The bumper of a driverless vehicle has a straight middle bar and a swept piece at each end. This is the swept piece; four per vehicle make 80 a year.

Datum: the point where its centre line meets that of the bar. The bar is a hollow section 60 mm deep and 120 mm high, cut at 10° from square. The wing leaves it 20° backward, and its faces must run on from the bar's. Measured across the vehicle it should reach at least 190 mm out, but not beyond the body's side at 230 mm. A flat cap closes the outer end.

If the drive should fail to stop, its full thrust of 18 kN may land on one tip. Rain, grit and scrapes are normal.

The bar's faces have to run on, so the outside is settled at 60 × 120 mm. I take stock hollow section in S355, which needs only two saw cuts.

The inner end is mitred at 10°, half of the sweep, so that both cut faces match and the weld runs round an even joint. The outer end is square for its cap.

A length of 215 mm on the centre line reaches 202 mm across the vehicle. With the cap and the front corner it still stays inside the body's side.

The wall is 4 mm. With 18 kN at the outer front corner, 212 mm across from the joint, it bends with 3.8 kN m; the section has about 27 cm³ in that direction, which gives some 140 MPa against 355 yield.

The part in build123d (millimetres):

```python
"""Bumper wing."""

from math import cos, radians, sin
from build123d import *

WING_ANGLE = 20
BUMPER = (60, 120, 4)
BUMPER_WING = 215
X = Vector(1, 0, 0)
Z = Vector(0, 0, 1)
SIDES = (1, -1)


def pad(sketch, height, way=Z):
    extrude(sketch, height, dir=way)


def hollow(section, plane):
    width, height, wall = section
    with BuildSketch(plane) as sketch:
        RectangleRounded(width, height, 2 * wall)
        RectangleRounded(width - 2 * wall, height - 2 * wall, wall, mode=Mode.SUBTRACT)
    return sketch.sketch


def tube(section, x0, x1, mitres=(0, 0)):
    """A hollow section along x; a positive mitre makes its +y side the longer one."""
    spare = 3 * section[0] * any(mitres)
    pad(hollow(section, Plane.YZ.offset(x0 - spare)), x1 - x0 + 2 * spare, X)
    for x, way, mitre in zip((x0, x1), SIDES, map(radians, mitres)) if spare else ():
        split(bisect_by=Plane((x, 0, 0), z_dir=(way * cos(mitre), sin(mitre), 0)))


with BuildPart() as part:
    tube(BUMPER, 0, BUMPER_WING, (WING_ANGLE / 2, 0))

result = part.part
```
